- Job: carries the motor's torque from a belt into the hollow spindle of a CNC lathe.
- Datum: the pulley's rear face, distances measured forward along the spindle.
- Spindle: ground seat of 80 mm, with a key 12 mm wide standing 4 mm above it from 8 to 88 mm.
- Behind: a lock nut of 105 mm outside diameter presses on the datum face.
- Ahead: an encoder pulley's face at 77 mm. The nut's clamping force passes through to it.
- Belt: banded, four SPZ-profile ribs, centred at 12, 24, 36 and 48 mm. The motor's pulley is 150 mm in diameter; the ratio is 1:1.
- Load: 102 N m at peak, up to 6,000 rpm, both directions.
- Environment: dry, behind a guard, with some oil mist.
- Quantity: 600 a year.

The 1:1 ratio sets the diameter at 150 mm. At 6,000 rpm the rim runs at 47 m/s, where the hoop stress in steel is about 7,850 × 47² = 17 MPa, so C45 has ample strength. It is turned from hollow bar, which saves drilling out an 80 mm bore, then broached, blackened and balanced.

The grooved rim is 60 mm long and its grooves are 11 mm deep, leaving 24 mm of metal above the bore. The remaining 17 mm to the encoder pulley carries no belt, so it steps down to a 100 mm hub. The wall over the keyway's corners there is still 5.3 mm.

The bore is 80.03 mm, a close sliding fit. Its play can still set the pulley 0.015 mm off centre, which at 6,000 rpm (628 rad/s) is 9.4 mm/s, beyond the G6.3 usual for pulleys. The spindle must therefore be balanced again with the pulley clamped in place. The key takes 102 / 0.04 = 2,550 N. Over roughly 60 × 4 mm of flank that is about 11 MPa.

The part in OpenSCAD (millimetres):

```openscad
// Spindle pulley. x runs forward along the spindle's axis; the datum, the rear face, lies at x = -880.

$fn = 180;
eps = 0.01;

PULLEY_X = -880;
PULLEY_D = 150;
BELT_GROOVES = [-868, -856, -844, -832];  // SPZ
TIMING_X = -803;
PULLEY_KEYWAY = [12, 44.3];
BORE_D = 80.03;
HUB_D = 100;
RIM_WIDTH = 60;

// The SPZ grooves as [x, diameter]
function vees(depth) =
    let (half = 4.85 - depth * tan(19))
    [for (x = BELT_GROOVES)
        for (p = [[-4.85, 0], [-half, depth], [half, depth], [4.85, 0]])
            [x + p[0], PULLEY_D - 2 * p[1]]];

// Revolves a closed profile of [x, diameter] about the x axis.
module turn(profile) {
    rotate([0, 90, 0])
        rotate_extrude()
            polygon([for (p = profile) [p[1] / 2, p[0]]]);
}

module keyway(width, to, a, b) {
    translate([a - eps, -width / 2, 0])
        cube([b - a + 2 * eps, width, to]);
}

difference() {
    turn(concat(
        [[PULLEY_X, BORE_D], [PULLEY_X, PULLEY_D]],
        vees(11),
        [
            [PULLEY_X + RIM_WIDTH, PULLEY_D],
            [PULLEY_X + RIM_WIDTH, HUB_D],
            [TIMING_X, HUB_D],
            [TIMING_X, BORE_D]
        ]
    ));
    keyway(PULLEY_KEYWAY[0], PULLEY_KEYWAY[1], PULLEY_X, TIMING_X);
}
```
